- Fastens a light resin cover to the plinth of a benchtop machine, from underneath.
- Datum: the seat for the head, inside a recess in the plinth's underside; distances run upward from it.
- Plinth: recess 8 mm across and 6 mm deep below the seat. Above the seat, a 4.5 mm hole runs 9 mm to the plinth's top.
- Cover: a brass M4 insert from 9 to 17 mm; the hole behind it ends at 18 mm.
- Nothing may stand out below the plinth, which is wiped and set down on benches.
- Load: the cover weighs about 0.3 kg, so under 1 N a screw even with the machine upside down.
- It is undone only for service.
- Four in each machine: 800 a year.

With hardly any load, reach and head room decide this screw. A standard socket head cap screw, M4 x 16, meets both and is bought ready made: steel, cold headed.

- **Length:** 9 mm passes through the plinth, so 16 - 9 = 7 mm engages the 8 mm insert, well over one diameter. The tip ends 2 mm before the bottom of the hole, so the head clamps before the screw can bottom.
- **Head:** 7 mm across and 4 mm high. It has 0.5 mm of room all round in the 8 mm recess and ends 2 mm inside the plinth's underside.
- **Drive:** a hexagon socket, 2.2 mm deep. The recess leaves no room for a spanner round the head, but a key reaches straight in from below.

The part in build123d (millimetres):

```python
"""Base cover screw, drawn upside down: the head's seat is at z = 0, and the shank, which points up in the machine, runs to -z."""

import itertools
import math
from collections import namedtuple
from functools import cache
from build123d import *

UP, DOWN, FRONT, BACK, RIGHT, LEFT = (0, 0, 1), (0, 0, -1), (0, -1, 0), (0, 1, 0), (1, 0, 0), (-1, 0, 0)


def pair(half, about=0):
    return [about - half, about + half]


def row(pitch, count, about=0):
    return [about + pitch * (k - (count - 1) / 2) for k in range(count)]


def about_each(half, middles):
    return [v for middle in middles for v in pair(half, middle)]


def grid(*axes):
    return list(itertools.product(*axes))


def facing(at, way):
    """A place whose z axis points that way."""
    return Plane(at, x_dir=BACK if way[0] else RIGHT, z_dir=way).location


FOOT_H = 4
PLINTH_T = 15
FLOOR = FOOT_H + PLINTH_T
BODY_W, BODY_BACK = 252, 160
FACE_Y = 76
COLUMN_T = 8
COLUMN_BACK = FACE_Y + COLUMN_T
SHEET = 1.5
PLATE = 12
COVER_PLAY = 0.3
RIB_D, BRIDGE_D, RIB_X = 66, 72, BODY_W / 2 - SHEET - COVER_PLAY - PLATE / 2  # ribs, bridge and tie
RIB_Y = COLUMN_BACK + RIB_D / 2  # the ribs end short of the rear cover's bends, so that its flanges can spring
SPAN = 2 * RIB_X - PLATE
DOWEL_D = 5  # dowels square the head to the deck
Guide = namedtuple("Guide", "width height length pitch holes screw car_w car_l top gap across along thread")
LIFT_GUIDE = Guide(15, 10, 222, 40, 6, 3, 32, 42, 16, 4, 25, 20, 4)
CROSS_GUIDE = Guide(12, 8, 95, 25, 4, 3, 27, 45, 13, 3, 20, 20, 3.5)
DECK_GUIDE = Guide(24, 8.5, 694, 40, 17, 4, 40, 46, 14, 3.4, 28, 15, 3.6)
RAIL_SINK = 4.5
Motor = namedtuple("Motor", "size length pilot pilot_h holes shaft reach")
LIFT_MOTOR, PUMP_MOTOR = Motor(56.4, 110, 38.1, 1.6, 47.14, 10, 315), Motor(56.4, 90, 38.1, 1.6, 47.14, 10, 65)
DECK_MOTOR, CROSS_MOTOR = Motor(42.3, 40, 22, 2, 31, 5, 24), Motor(42.3, 34, 22, 2, 31, 8, 40)
MOTOR_EAR = 5
Nut = namedtuple("Nut", "bore body length flange thick holes screw")
NUT_10, NUT_8, BALL_NUT = Nut(10, 14, 20, 30, 5, 15.6, 4), Nut(8, 10.2, 15, 22, 3.5, 11.3, 3), Nut(10, 18, 28, 36, 5, 19.8, 4)
DECK_AT = Vector(0, 0, 84)
DECK_TRAVEL = 280
DECK_CARS = pair(44)
CHANNEL_DEPTH = 9
BUMPER_D, BUMPER_H, BUMPER_Y = 8, 6, 16
BUMPER_X = DECK_CARS[1] + DECK_TRAVEL + (DECK_GUIDE.car_l + BUMPER_D) / 2
DECK_RAIL_Z = DECK_AT.Z + CHANNEL_DEPTH
MODULE = 1
TEETH = 18
PINION_Y = 25
RACK_W = 12
RACK_H = 8
RACK_AT = Vector(0, PINION_Y + MODULE * TEETH / 2, DECK_RAIL_Z - RACK_H)
CHANNEL_BACK = RACK_AT.Y - MODULE + RACK_W
CAR_SEAT_DEPTH = 1
SADDLE_TOP = DECK_RAIL_Z - DECK_GUIDE.top + CAR_SEAT_DEPTH
SADDLE_AT = Vector(0, -6, SADDLE_TOP - PLATE)
RISER_X = 80
RISER_L = 96
RISER_TOP = SADDLE_AT.Z - CROSS_GUIDE.top
CROSS_T = 8
CROSS_AT = Vector(0, -(RISER_L + CROSS_T) / 2, FLOOR + 1)
CROSS_MOTOR_AT = Vector(-46, CROSS_AT.Y - CROSS_T / 2, 42)
LUG_AT = Vector(CROSS_MOTOR_AT.X, -28, 29)
CROSS_NUT_AT = Vector(LUG_AT.X, LUG_AT.Y - PLATE / 2, CROSS_MOTOR_AT.Z)
DRIP_T = 2
DRIP_FALL = 1
LIFT_DOWN = 62
LIFT_UP = 40
LIFT_RAIL_X, LIFT_RAIL_Z, LIFT_H = 40, 354, 122
LIFT_AT = Vector(0, COLUMN_BACK + LIFT_GUIDE.top + PLATE / 2, 304)
LIFT_CARS = pair(38.5, LIFT_AT.Z + LIFT_H / 2)
BRIDGE_AT = Vector(0, COLUMN_BACK + BRIDGE_D / 2, LIFT_AT.Z - LIFT_DOWN - PLATE)
TIE_D = 34
DUCTS = {"hood": -88, "low volts": -56, "mains": 56}
TIE_AT = Vector(0, COLUMN_BACK + TIE_D / 2, LIFT_AT.Z + LIFT_H + LIFT_UP)
NUT_BLOCK_D = 32
NUT_BLOCK_H = 30
NUT_BLOCK_AT = Vector(0, LIFT_AT.Y + (PLATE + NUT_BLOCK_D) / 2, LIFT_CARS[0] - NUT_BLOCK_H / 2)
CELL_H = 20
CELL_AT = NUT_BLOCK_AT + (0, 0, NUT_BLOCK_H)
LIFT_NUT_AT = CELL_AT + (0, 0, CELL_H)
LIFT_MOTOR_AT = Vector(0, NUT_BLOCK_AT.Y, BRIDGE_AT.Z)
HEAD_W = 124
HEAD_D = 90
BLOCK_H = 35
CHEEK_T = 6
HEAD_SHEET = 4
BLOCK_AT = Vector(0, 0, 220)
DRAW, BLOW_OUT, EJECT = 18, 2, 6
SEAL_AT = BLOCK_AT + (0, 0, BLOCK_H)
DRIVE_T = 8
YOKE_T = 18
DRIVE_AT = SEAL_AT + (0, 0, PLATE + BLOW_OUT + EJECT)
YOKE_AT = DRIVE_AT + (0, 0, DRIVE_T)
POST_H = 14
POST_AT = YOKE_AT + (0, 0, YOKE_T)
PUMP_NUT_AT = POST_AT + (0, 0, POST_H)
TOP_AT = PUMP_NUT_AT + (0, 0, BALL_NUT.length + DRAW)
PUMP_MOTOR_AT = TOP_AT + (0, 0, PLATE)
RODS = pair(45)
BUSH_FLANGE = (25, 40, 6)
BUSH_HOLES = 29
WALL = 3
LEAN = 14.5
HOOD_FACE = Plane((0, -111, 322), x_dir=RIGHT, z_dir=(0, -math.cos(math.radians(LEAN)), math.sin(math.radians(LEAN))))
SILL_X = 102
TRIM_Z = 246
LIGHT_Y = 29
BOARD_T, STANDOFF_H = 1.6, 8
CONTROLLER_HOLES = grid(row(75, 3), pair(35))
CONTROLLER = Plane((-70, COLUMN_BACK + STANDOFF_H, 142), x_dir=UP, z_dir=BACK)
LIGHT_BOARD_HOLES = grid(pair(62), [0])
LIGHT_BOARD = HOOD_FACE.shift_origin(HOOD_FACE.from_local_coords((0, LIGHT_Y, 0))).offset(5)
SUPPLY_EAR = (10, 3)
SUPPLY_AT = Plane((SPAN / 2, RIB_Y, 365), x_dir=DOWN, z_dir=LEFT)  # on the right rib, high above all liquid
INLET_AT = Vector(70, BODY_BACK, 100)
INLET_FLANGE = (50, 58, 3)
EARTH_Y, EARTH_ZS, TAG_T = 120, row(16, 4, 170), 0.8  # a screw each for the leads of inlet, supply, rear cover and column plate
COLUMN_EARTH_AT = Vector(100, COLUMN_BACK, 60)
CLIP_FOOT = 1.5
CLIP_REACH = 9
CAP, BUTTON, SUNK, TAPPING, DOWEL = "ISO4762", "ISO7380", "ISO10642", "TAPPING", "ISO2338"
HEADS = {CAP: {3: (5.5, 3), 4: (7, 4), 5: (8.5, 5), 6: (10, 6)}, BUTTON: {3: (5.7, 1.65)},
         SUNK: {3: (6.72, 1.86), 4: (8.96, 2.48), 5: (11.2, 3.1)}, TAPPING: {2.9: (5.5, 2.4), 3.5: (6.6, 2.9)}}
Screws = namedtuple("Screws", "kind d length places")


def screws(kind, d, length, way, xs, ys, zs):
    """A pattern of screws whose heads look that way; with no way, outward to each side."""
    return Screws(kind, d, length, [facing(p, way or (RIGHT if p[0] > 0 else LEFT)) for p in grid(xs, ys, zs)])


def on_plane(kind, d, length, plane, spots):
    return Screws(kind, d, length, [plane.location * Pos(spot) for spot in spots])


def rail_holes(guide, about=0):
    return row(guide.pitch, guide.holes, about)


RIB_SIDES, CHEEK_SIDES = pair(RIB_X + PLATE / 2), pair(HEAD_W / 2 + CHEEK_T)
SCREWS = {
    "Rib screw": screws(CAP, 6, 20, DOWN, pair(RIB_X), pair(21, RIB_Y + 2), [FOOT_H + 7]),
    "Column screw": screws(SUNK, 5, 20, FRONT, pair(RIB_X), [FACE_Y], [48, 68, 290, 370, 450]),
    "Bridge screw": screws(SUNK, 5, 25, None, RIB_SIDES, row(24, 3, RIB_Y), [BRIDGE_AT.Z + PLATE / 2]),
    "Tie screw": screws(SUNK, 5, 25, None, RIB_SIDES, pair(10, TIE_AT.Y), [TIE_AT.Z + PLATE / 2]),
    "Lift rail screw": screws(CAP, 3, 12, BACK, pair(LIFT_RAIL_X), [COLUMN_BACK + LIFT_GUIDE.height - RAIL_SINK], rail_holes(LIFT_GUIDE, LIFT_RAIL_Z)),
    "Lift plate screw": screws(CAP, 3, 12, BACK, about_each(LIFT_GUIDE.across / 2, pair(LIFT_RAIL_X)), [LIFT_AT.Y + 2.5], about_each(LIFT_GUIDE.along / 2, LIFT_CARS)),
    "Nut block screw": screws(CAP, 6, 40, BACK, pair(18), [NUT_BLOCK_AT.Y + NUT_BLOCK_D / 2 - 3], pair(7.5, LIFT_CARS[0])),
    "Load cell screw": screws(CAP, 4, 35, DOWN, pair(NUT_10.holes / 2), pair(NUT_10.holes / 2, CELL_AT.Y), [NUT_BLOCK_AT.Z]),
    "Lift nut screw": screws(CAP, 4, 12, UP, pair(NUT_10.holes / 2), pair(NUT_10.holes / 2, LIFT_NUT_AT.Y), [LIFT_NUT_AT.Z + NUT_10.thick]),
    "Lift motor screw": screws(CAP, 4, 14, DOWN, pair(LIFT_MOTOR.holes / 2), pair(LIFT_MOTOR.holes / 2, LIFT_MOTOR_AT.Y), [LIFT_MOTOR_AT.Z - MOTOR_EAR]),
    "Arm screw": screws(CAP, 6, 20, None, CHEEK_SIDES, [LIFT_AT.Y], row(12, 4, sum(LIFT_CARS) / 2)),
    "Cheek screw": screws(SUNK, 5, 16, None, CHEEK_SIDES, pair(38), [SEAL_AT.Z + PLATE / 2, TOP_AT.Z + PLATE / 2]),
    "Block screw": screws(SUNK, 4, 20, UP, row(36, 3), pair(40), [SEAL_AT.Z + PLATE]),
    "Yoke screw": screws(SUNK, 4, 25, UP, row(36, 3), pair(39), [POST_AT.Z]),
    "Pump nut screw": screws(CAP, 4, 25, UP, pair(BALL_NUT.holes / 2), pair(BALL_NUT.holes / 2), [PUMP_NUT_AT.Z + BALL_NUT.thick]),
    "Pump motor screw": screws(CAP, 4, 14, UP, pair(PUMP_MOTOR.holes / 2), pair(PUMP_MOTOR.holes / 2), [PUMP_MOTOR_AT.Z + MOTOR_EAR]),
    "Bush screw": screws(CAP, 4, 14, UP, RODS, pair(BUSH_HOLES / 2), [PUMP_MOTOR_AT.Z + BUSH_FLANGE[2]]),
    "Head front screw": screws(BUTTON, 3, 10, FRONT, pair(18), [-HEAD_D / 2 - HEAD_SHEET], [SEAL_AT.Z + PLATE / 2, TOP_AT.Z + PLATE / 2]),
    "Head back screw": screws(BUTTON, 3, 10, BACK, pair(18), [HEAD_D / 2 + HEAD_SHEET], [SEAL_AT.Z + PLATE / 2, TOP_AT.Z + PLATE / 2]),
    "Riser screw": screws(CAP, 5, 20, DOWN, pair(RISER_X), pair(24), [FOOT_H + 6]),
    "Cross plate screw": screws(CAP, 5, 16, FRONT, pair(RISER_X), [CROSS_MOTOR_AT.Y], pair(9, 37)),
    "Cross rail screw": screws(CAP, 3, 8, UP, pair(RISER_X), rail_holes(CROSS_GUIDE), [RISER_TOP + CROSS_GUIDE.height - RAIL_SINK]),
    "Cross motor screw": screws(CAP, 3, 12, BACK, pair(CROSS_MOTOR.holes / 2, CROSS_MOTOR_AT.X), [-RISER_L / 2], pair(CROSS_MOTOR.holes / 2, CROSS_MOTOR_AT.Z)),
    "Cross nut screw": screws(CAP, 3, 10, FRONT, pair(NUT_8.holes / 2, CROSS_NUT_AT.X), [CROSS_NUT_AT.Y - NUT_8.thick], pair(NUT_8.holes / 2, CROSS_NUT_AT.Z)),
    "Lug screw": screws(CAP, 4, 16, UP, pair(9, LUG_AT.X), [LUG_AT.Y], [SADDLE_TOP - 4.5]),
    "Saddle screw": screws(CAP, 3, 10, UP, about_each(CROSS_GUIDE.across / 2, pair(RISER_X)), pair(CROSS_GUIDE.along / 2), [SADDLE_TOP - 5]),
    "Deck motor screw": screws(CAP, 3, 12, UP, pair(DECK_MOTOR.holes / 2), pair(DECK_MOTOR.holes / 2, PINION_Y), [SADDLE_TOP - 3.5]),
    "Deck carriage screw": screws(CAP, 3, 10, DOWN, about_each(DECK_GUIDE.along / 2, DECK_CARS), pair(DECK_GUIDE.across / 2), [SADDLE_AT.Z + 4]),
    "Deck rail screw": screws(CAP, 4, 8, DOWN, rail_holes(DECK_GUIDE), [0], [DECK_RAIL_Z - DECK_GUIDE.height + RAIL_SINK]),
    "Rack screw": screws(CAP, 3, 8, DOWN, row(138, 5), [CHANNEL_BACK - 5], [RACK_AT.Z + 4]),
    "Bumper screw": screws(BUTTON, 3, 12, DOWN, pair(BUMPER_X), [BUMPER_Y], [DECK_RAIL_Z - BUMPER_H]),
    "Drip plate screw": screws(SUNK, 3, 10, UP, pair(86), pair(40), [SADDLE_TOP + DRIP_T + DRIP_FALL]),
    "Base cover screw": screws(CAP, 4, 16, DOWN, pair(112), [-78, 56], [FOOT_H + 6]),
    "Hood screw": screws(CAP, 4, 16, BACK, pair(SILL_X), [COLUMN_BACK], [270, 517]),
    "Trim screw": screws(TAPPING, 3.5, 19, DOWN, pair(SILL_X), [-44, 54], [TRIM_Z + 7]),
    "Rear cover screw": screws(BUTTON, 3, 8, None, pair(BODY_W / 2), [90], [29, 273]),
    "Cap screw": screws(BUTTON, 3, 8, None, pair(BODY_W / 2), [90], [517]),
    "Cradle screw": on_plane(TAPPING, 3.5, 13, Plane(HOOD_FACE.offset(-WALL).origin, RIGHT, -HOOD_FACE.z_dir), grid(pair(78), [-22, -52])),
    "Light board screw": on_plane(TAPPING, 2.9, 9.5, Plane(LIGHT_BOARD.origin, RIGHT, -LIGHT_BOARD.z_dir), LIGHT_BOARD_HOLES),
    "Controller screw": on_plane(CAP, 3, 6, CONTROLLER.offset(BOARD_T), CONTROLLER_HOLES),
    "Supply screw": on_plane(CAP, 3, 10, SUPPLY_AT.offset(SUPPLY_EAR[1]), grid(pair(92), pair(20))),
    "Inlet screw": screws(SUNK, 3, 10, BACK, pair(20, INLET_AT.X), [BODY_BACK + INLET_FLANGE[2]], [INLET_AT.Z]),
    "Earth screw": screws(CAP, 4, 10, LEFT, [SPAN / 2 - TAG_T], [EARTH_Y], EARTH_ZS),
    "Column earth screw": screws(CAP, 4, 8, BACK, [COLUMN_EARTH_AT.X], [COLUMN_BACK + TAG_T], [COLUMN_EARTH_AT.Z]),
    "Head clip screw": screws(BUTTON, 3, 6, LEFT, [CHEEK_SIDES[0] - CLIP_FOOT], [24], [385]),
    "Column clip screw": screws(BUTTON, 3, 6, FRONT, [CLIP_REACH + DUCTS["hood"]], [FACE_Y - CLIP_FOOT], [430]),
    # Dowels stand on their inner ends; the left lift rail and its carriages lie against theirs
    "Rib dowel": screws(DOWEL, DOWEL_D, 20, DOWN, pair(RIB_X), [RIB_Y + 2], [FLOOR + 8]),
    "Riser dowel": screws(DOWEL, DOWEL_D, 20, DOWN, pair(RISER_X), [0], [FLOOR + 8]),
    "Rail dowel": screws(DOWEL, DOWEL_D, 10, BACK, [(LIFT_GUIDE.width + DOWEL_D) / 2 - LIFT_RAIL_X], [FACE_Y], pair(80, LIFT_RAIL_Z)),
    "Carriage dowel": screws(DOWEL, DOWEL_D, 14, FRONT, [(LIFT_GUIDE.car_w + DOWEL_D) / 2 - LIFT_RAIL_X], [LIFT_AT.Y + 4], LIFT_CARS),
    "Arm dowel": screws(DOWEL, DOWEL_D, 20, None, pair(HEAD_W / 2 - 9), [LIFT_AT.Y], LIFT_CARS),
}


def turned(*profile):
    with BuildPart() as part:
        with BuildSketch(Plane.XZ):
            Polygon(*profile, align=None)
        revolve(axis=Axis.Z)
    return part.part


def make_pin(d, length):
    return turned((0, 0), (0.4 * d, 0), (d / 2, 0.1 * d), (d / 2, length - 0.1 * d), (0.4 * d, length), (0, length))


@cache
def make_screw(kind, d, length):
    if kind == DOWEL:
        return make_pin(d, length)
    head, high = HEADS[kind][d]
    shank = [(0, -length), (d / 2, -length)]
    rim = {SUNK: [(d / 2, -high), (head / 2, 0), (0, 0)], CAP: [(d / 2, 0), (head / 2, 0), (head / 2, high), (0, high)]}
    dome = [(d / 2, 0), (head / 2, 0), (head / 2, high / 4), (head / 3.5, high), (0, high)]
    with BuildPart() as screw:
        add(turned(*shank, *rim.get(kind, dome)))
        with BuildSketch(Plane.XY.offset(0 if kind == SUNK else high)):
            RegularPolygon(d * (0.42 if kind == CAP else 0.32), 6, major_radius=False)
        extrude(amount=-0.55 * high, mode=Mode.SUBTRACT)
    return screw.part


result = make_screw(*SCREWS['Base cover screw'][:3])
```
